- Job: the hinge on which a delivery robot's wheel arm swings, 13 degrees down and 11 up.
- Datum: the middle of the hinge axis.
- Fixed side: two steel cheeks, 3 mm thick, with inner faces at ±31.4 mm and reamed 10.00 mm holes.
- Moving side: two plain polymer bushes with a 10.06 mm bore, whose bodies run from ±15 to ±30 mm.
- Worst load: 650 N across one bush, when half of the loaded robot's weight stands on one wheel and the arm is against its stop.
- It must stay put endwise, and come out with hand tools for a change of bushes.
- Surroundings: 59 mm above mopped hotel floors, with dust and carpet fibre.
- Quantity: 3,000 a year.

The bushes need a smooth, round surface that stays clean near wet floors. I use stainless 303 bar, faced and tapped in the lathe and then centreless ground. There is no plating to wear through.

- Diameter 9.95 mm: it slides into the reamed cheeks with 0.05 mm of play and runs in the bushes with 0.11 mm.
- Length 68.8 mm: exactly over the outer faces of the cheeks, 2 × (31.4 + 3). A washer and screw at each end then hold it endwise, with no head or groove to machine.
- M6 threads, 15 mm deep, in both ends, so it can be undone from either side.
- Strength: the bush's middle lies 10.4 mm from the cheek's middle. Taking the full load there, 650 × 10.4 / 84 mm³ = 80 MPa in the threaded section, which is low for this steel.
- Bush pressure: 650 / (10 × 15) = 4.3 MPa.
- Chamfers of 0.5 mm lead it through the bushes.

The model, in CadQuery:

```python
"""Pivot pin."""

import cadquery as cq

PLATE = 3
PIVOT_D = 10
PIVOT_PLAY = 0.05
CARRIER_WIDE = 60
BUSH_FLANGE = (18, 1)
END_PLAY = 0.8
PITCH = {3: 0.5, 4: 0.7, 5: 0.8, 6: 1}


def tapped(body, face, d, deep):
    """Blind threads, drilled three pitches further."""
    return body.faces(face).workplane(origin=(0, 0, 0)).cboreHole(d - PITCH[d], d, deep, depth=deep + 3 * PITCH[d])


THREAD_DEEP = 15
CHEEK_X = CARRIER_WIDE / 2 + BUSH_FLANGE[1] + END_PLAY / 2      # inner faces of a bracket's cheeks
PIVOT_LONG = 2 * (CHEEK_X + PLATE)
LEAD_IN = 0.5


def tapped_ends(body):
    body = tapped(body, "<Z", 6, THREAD_DEEP)
    return tapped(body, ">Z", 6, THREAD_DEEP)


def make_pivot_pin():
    """It lies in the reamed holes of both cheeks, between two washers. Drawn along z from one end; the middle of the hinge axis is at z = 34.4."""
    r = (PIVOT_D - PIVOT_PLAY) / 2
    pin = cq.Workplane("XY").circle(r).extrude(PIVOT_LONG).faces("<Z or >Z").edges().chamfer(LEAD_IN)
    return tapped_ends(pin)


result = make_pivot_pin()
```
